Two of these hold the pivot bolt of a tow bar's hinged arm, one above the arm and one below, so 6,000 are needed a year. From the 6.35 mm bolt's axis, the axis of the 25 mm round steel hub that carries them is 32.3 mm away, at mid-height between the pair. Their inner faces are 18.8 mm apart, and between them swings a 17 mm arm with a 0.8 mm nylon washer, 15.9 mm across, on each side. The bolt brings up to 1,030 N parallel to the hub's axis, shared by the pair. The hub and the arm are powder coated about 0.08 mm thick, and the product is used in rain.

Arm and washers fill 18.6 of the 18.8 mm, and the arm's coat takes another 0.16 mm, so a coat on the inner faces would use up the play. The bracket therefore stays bare, and is stainless 304 against the rain.

It is a flat tab, 20 mm wide and 3 mm thick, laser-cut and tumbled. Its root is square and reaches 24 mm from the bolt's axis, where the inner face meets the hub. The outer face then stands off the hub's curve and leaves a groove for the weld. In bending at the root, 515 N × 24 mm / 200 mm³ = 62 MPa.

The free end runs 8 mm past the bolt's axis with 8 mm corners, enough to back the whole nylon washer. The hole is cut small and reamed to 6.4 mm after welding, in line with its partner.

The model, in CadQuery:

```python
"""Bracket. A flat cheek about the bolt's axis."""

from math import cos, radians, sin, sqrt, tan
import cadquery as cq

SLEEVE_D = 25
ARM_D, ARM_BEND_R = 17, 600
HEEL, PIVOT_SLANTS = cq.Vector(-62, -27.5), (4, 1.5)
LEVER_SLANT = 7
PIVOT_X = -26
PIVOT_HOLE = 6.4
SHEET = 3  # of the brackets
CHEEK_W, CHEEK_END, CHEEK_R = 20, 8, 8
WASHER_T = 0.8
SIDE_PLAY = 0.2  # the arm's coat and the nut take it up


def heading(angle):
    return cq.Vector(cos(radians(angle)), sin(radians(angle)))


# The pivot sits on the arm's bend, an arc tangent to both legs at the heel.
BEND_TANGENT = ARM_BEND_R * tan(radians(PIVOT_SLANTS[0] + LEVER_SLANT) / 2)
BEND_CENTRE = (
    HEEL
    + heading(-LEVER_SLANT) * BEND_TANGENT
    + heading(-LEVER_SLANT - 90) * ARM_BEND_R
)
PIVOT_Y = BEND_CENTRE.y + sqrt(ARM_BEND_R**2 - (PIVOT_X - BEND_CENTRE.x) ** 2)
CHEEK_Z = ARM_D / 2 + WASHER_T + SIDE_PLAY / 2
CHEEK_ROOT = -sqrt((SLEEVE_D / 2) ** 2 - CHEEK_Z**2) - PIVOT_Y

result = (
    cq.Workplane("XY", origin=(0, -CHEEK_END, 0))
    .box(CHEEK_W, CHEEK_END + CHEEK_ROOT, SHEET, centered=(True, False, False))
    .edges("|Z")
    .edges("<Y")
    .fillet(CHEEK_R)
    .faces(">Z")
    .workplane(origin=(0, 0, 0))
    .hole(PIVOT_HOLE)
)
```
